Design one bracket that holds the robot's rear corner covers off its steel frame at twelve places. Take the cover screw's centre as datum.

The cover brings an M8 nut in a 24 mm boss, its face upright. The screw comes from behind with a hardened washer, 23 mm across and 4 thick. The cover must be able to shift 3 mm each way before tightening.

The frame tube has a level face 38 mm below the screw; at half of the places everything is upside down. The tube's near side is between 183 and 291 mm behind the boss, depending on the place, and the tube is 40 or 60 mm wide.

In a jolt, half of a 10 kg cover may hang on one bracket: 100 N, up or down. Mud and rain reach it. The frame is zinc dipped after welding. 360 a year.

Twelve places with different reaches could mean several brackets. One leg of 310 mm serves them all: at the farthest place it still lies 19 mm onto the tube, and at the nearer ones it simply runs on across it.

It is an angle of 6 mm S235, 50 wide, laser cut with one bend, then welded to the frame and galvanised with it. With 291 mm free, 100 N gives 29 N·m on 50 × 6² / 6 = 300 mm³: 97 MPa against 235.

The hole is 14 mm, which gives an M8 screw its 3 mm each way, and the 23 mm washer still covers it. The flange rises 17 mm above the hole's centre. The shape is symmetrical about its middle, so it also serves upside down.

The part in CadQuery (millimetres):

```python
"""Long tab."""

import cadquery as cq

TAB_W = 50
TAB_T = 6
TAB_R = 6
TAB_FLANGE = 55
TAB_HOLE = 38
TAB_BORE = 14
LONG_TAB = 310

bend = TAB_R + TAB_T
top = TAB_FLANGE - TAB_HOLE

part = (
    cq.Workplane("XZ")
    .moveTo(-LONG_TAB, -TAB_HOLE)
    .lineTo(-bend, -TAB_HOLE)
    .tangentArcPoint((0, -TAB_HOLE + bend), relative=False)
    .lineTo(0, top)
    .lineTo(-TAB_T, top)
    .lineTo(-TAB_T, -TAB_HOLE + bend)
    .tangentArcPoint((-bend, -TAB_HOLE + TAB_T), relative=False)
    .lineTo(-LONG_TAB, -TAB_HOLE + TAB_T)
    .close()
    .extrude(TAB_W / 2, both=True)
)

bore = cq.Workplane("YZ").circle(TAB_BORE / 2).extrude(-TAB_T)

result = part.cut(bore)
```
